This is the magnet that points north in a pocket compass, made 20,000 times a year. It sits under the shoulder of a small hub, 3.1 mm across, on a 2.7 mm spigot that is flared beneath it and can grip 0.3 mm of thickness; measured from that shoulder, the pivot point is 2.9 mm up, the dial's floor is 1.9 mm down and flat to a radius of 11.3 mm, and the scale starts at radius 12.1 mm. In a horizontal field of 20 µT it must settle within 5° of north against a worn pivot's friction of 4.3 nN·m, and it has to stay off the dial when the compass is tilted by 8°.

Torque comes from the volume of magnet, and the room above the dial limits the length. The needle is pierced and blanked from 0.3 mm tool steel O1 strip, then hardened fully, because soft steel would lose its magnetism. It is painted white, with a red north tip.

The outline is a long diamond, 3.3 mm wide and 19.4 mm long over its rounded tips. At 8° of tilt the low tip is still 0.28 mm above the dial. The tips have a radius of 0.15 mm, since a sharp corner would chip the punch.

A round middle of 5 mm leaves 1.15 mm of steel about the 2.7 mm hole, where the diamond alone would leave 0.3 mm.

The volume is about 10.3 mm³. If it keeps 0.5 T, the drive at 20 µT is 82 nN·m, and the worn pivot holds it 4.3/82 = 0.052 rad, or 3°, from north.

CAD program (OpenSCAD, mm):

```openscad
// Needle. Its underside is at z = 0, and the hub's shoulder rests on its top, at z = 0.3.

$fn = 96;

DIAMOND_L = 21;
DIAMOND_W = 3.3;
BOSS_D = 5;
TIP_R = 0.15;
NEEDLE_T = 0.3;
HUB_SPIGOT_D = 2.7;

module diamond() {
    polygon([
        [DIAMOND_W / 2, 0],
        [0, DIAMOND_L / 2],
        [-DIAMOND_W / 2, 0],
        [0, -DIAMOND_L / 2]
    ]);
}

module outline() {
    // Fillets where the diamond meets the boss
    offset(r = -TIP_R) offset(delta = TIP_R)
        union() {
            // Rounded tips
            offset(r = TIP_R) offset(delta = -TIP_R)
                diamond();
            circle(d = BOSS_D);
        }
}

module needle() {
    linear_extrude(height = NEEDLE_T)
        difference() {
            outline();
            circle(d = HUB_SPIGOT_D);
        }
}

needle();
```
